An assembled air shower of about 455 kg is craned by four M10 eye bolts under a spreader, and since two diagonal eyes may end up with the whole load, each must stand a vertical pull of 2.23 kN. Design the piece that takes this pull from beneath the cabinet's 2 mm top into its end wall. The eye's axis is 26.8 mm from the inner face of the top's down-turned edge, which reaches 23 mm below the underside and has a 2 mm inside bend radius; an M10 weld nut to DIN 929, with a 12.5 mm centring collar, goes underneath, and 800 pieces are needed a year.

The pull sits 26.8 mm from the wall, so this is a short cantilever. An angle does it: one leg under the top, the other against the turned edge, both welded. I cut it from S235 and fold it, with powder coat after welding.

I make it 120 mm long. In 4 mm plate the lever to the inner face of the leg is 22.8 mm, and the section modulus is 120 × 4² / 6 = 320 mm³. Averaged over the length, the stress is 2230 × 22.8 / 320 = 159 MPa, against a yield of 235. In 3 mm plate it would be 295 MPa, and the bracket would bend.

The upright leg is 23 mm deep and ends level with the turned edge, so there is a long line to weld. The outside bend radius of 8 mm clears the top's own bend. The flat leg runs 20 mm past the eye's axis to seat the nut, with a Ø12.5 hole, to a plus tolerance, for the nut's collar. A Ø11 hole, enough for the bolt alone, would be 1.5 mm too small for the collar: the nut would stand off the plate and couldn't be welded down soundly. The bolt passes the larger hole too.

The part in build123d (millimetres):

```python
"""Lifting bracket. Leads an eye bolt's pull from under the top into the end wall."""

import math
from build123d import *

DEPTH = 1000
T = 1.2
T2 = 2
FLANGE = 25
WELD_NUT_HOLE = {10: 12.5}  # for the centring collar of a DIN 929 nut; plus tolerance only
SKIN_Y = DEPTH / 2 - T
LIFT_Y, LIFT_THREAD = 470, 10  # sockets for DIN 580 eye bolts
LIFT_BRACKET_L, LIFT_BRACKET_T, LIFT_BRACKET_TOE = 120, 4, 20


def strip(path, t, radii=()):
    """Section of folded sheet. The path runs along one face, with the metal on its left; radii: inside, bend by bend."""
    points = [Vector(*p) for p in path]
    ways = [(b - a).normalized() for a, b in zip(points, points[1:])]
    lefts = [Vector(-w.Y, w.X) for w in ways]
    with BuildSketch(mode=Mode.PRIVATE) as section:
        with BuildLine():
            for depth in (0, t):
                here = points[0] + lefts[0] * depth
                for k, (a, b) in enumerate(zip(ways, ways[1:])):
                    turn = math.atan2(a.cross(b).Z, a.dot(b))
                    setback = ((radii[k] if radii else t) + t * (turn > 0)) * math.tan(abs(turn) / 2)
                    start = points[k + 1] - a * setback + lefts[k] * depth
                    Line(here, start)
                    here = points[k + 1] + b * setback + lefts[k + 1] * depth
                    TangentArc(start, here, tangent=a)
                Line(here, points[-1] + lefts[-1] * depth)
            Line(points[0], points[0] + lefts[0] * t)
            Line(points[-1], points[-1] + lefts[-1] * t)
        make_face()
    return section.sketch


wall = SKIN_Y - T2 - LIFT_Y
with BuildPart() as bracket:
    extrude(Plane.YZ * strip([(wall, T2 - FLANGE), (wall, 0), (-LIFT_BRACKET_TOE, 0)], LIFT_BRACKET_T), amount=LIFT_BRACKET_L / 2, both=True)
    Hole(WELD_NUT_HOLE[LIFT_THREAD] / 2)

result = bracket.part
```
